- Trim along the sloping edge of a small felted roof. It clamps the felt that is turned down over the edge and hides it.
- Datum: lengths run down the slope from the ridge line; heights are square to the slope, from the roof deck's underside.
- The deck is 12 mm plywood with 2 mm felt on top and over its side.
- The felt's turned-down edge ends 2 mm below the datum and must be covered.
- At the top, a ridge block has its flank at 32.3 mm, square to the slope.
- At the eave, the felted edge ends at 414 mm.
- Loads: only wind and handling.
- Fully exposed to rain and sun.
- Two of this hand per hutch, 10,000 a year.

The board runs from 34 to 420 mm. That leaves 1.7 mm at the ridge block and covers the end of the eave by 6 mm. The block's flank is square to the slope, so plain square cuts serve at both ends.

It is spruce strip, 28 mm wide and 10 mm thick. Its lower edge hangs 4 mm below the deck, 2 mm past the felt, and its upper edge stands 10 mm above the felt.

Three countersunk holes for 3 x 30 mm screws lie 6 mm above the datum, in line with the middle of the plywood's edge. Past the board and the felt, each screw has 18 mm in the deck. The outer two sit 12 and 40 mm from the board's ends, with the third midway, so the felt is held along its whole length. Only the countersinks make the board left-handed.

The part in CadQuery (millimetres):

```python
"""Left bargeboard."""

import cadquery as cq

DECK_T = 12
BARGE_FROM, BARGE_TO, BARGE_W, BARGE_T, BARGE_DROP = 34, 420, 28, 10, 4
SCREWS = {"Frame screw": (3.5, 45), "Panel screw": (3.5, 35), "Long screw": (3.5, 50),
          "Roof screw": (3.5, 25), "Trim screw": (3, 30), "Hinge screw": (3, 16), "Bolt screw": (2.5, 12)}
CLEARANCE_DRILL = {3.5: 3.8, 3: 3.3}
BARGE_SCREWS = (46, 213, 380)

d = SCREWS["Trim screw"][0]

barge = (
    cq.Workplane("XY", origin=(BARGE_FROM, -BARGE_DROP, 0))
    .box(BARGE_TO - BARGE_FROM, BARGE_W, BARGE_T, centered=(False, False, True))
    # seen from below, the workplane's y runs towards -Y
    .faces("<Z").workplane(origin=(0, 0, 0))
    .pushPoints([(x, -DECK_T / 2) for x in BARGE_SCREWS])
    .cskHole(CLEARANCE_DRILL[d], 2 * d, 90)
)

result = barge
```
